- This panel closes the front of an incubator case below the doorway and gives the door gasket its bottom sealing face.
- Datum: floor level, middle of the case front; x right, y back, z up. The visible face lies at y 0.
- Side panels: their front flanges end at x ±240, in the same plane.
- Base: its front flange stands behind, with its face at y 0.8, from z 35 to 55.
- Doorway trim: a plastic lip covers the face from z 143 upward and needs the metal to end at z 147.
- Gasket: a 10 mm wide magnet strip, centred on z 115, must hold and seal here along the whole width.
- Foam is injected behind and bonds to it, while a jig supports the front. In use, only the gasket pulls on it.
- Laboratory air at 16 to 30 °C, with splashes from floor cleaning.
- Yearly number: 400.

A gasket that holds by magnets needs a flat magnetic face, and floor cleaning asks for a metal that doesn't rust. 430 stainless gives both.

The part is a plain laser-cut rectangle, 479.8 x 112 x 0.8 mm, without bends. It needs none: the base flange behind it gives a flat lap of 16 mm for spot welds, and the foam holds the rest flat. The width leaves 0.1 mm at each end, so the plate drops between the side panels and its ends can be welded flush with them. A lapped joint there would put a 0.8 mm step under the gasket.

The top edge at z 147 reaches 4 mm under the trim's lip, which hides it. The magnet, from z 110 to 120, stays 23 mm below that lip. The face is brushed to match the case, and this also takes the sharpness off the cut edges.

The model, in build123d:

```python
"""Kick plate."""

from build123d import *

SKIN = 0.8
SKIRT = 35
FLOOR = 160
CEILING = 1780
MIDDLE = (FLOOR + CEILING) / 2
REBATE_SIZE = (530, 1636)
BREAK = 5
JAMB = 240


def block(xs, ys, zs, mode=Mode.ADD):
    with Locations(tuple(sum(span) / 2 for span in (xs, ys, zs))):
        Box(*(abs(b - a) for a, b in (xs, ys, zs)), mode=mode)


def rebate(margin):
    return tuple(size + 2 * margin for size in REBATE_SIZE)


with BuildPart() as plate:
    block((0.1 - JAMB, JAMB - 0.1), (0, SKIN), (SKIRT, MIDDLE - rebate(BREAK)[1] / 2))

result = plate.part
```
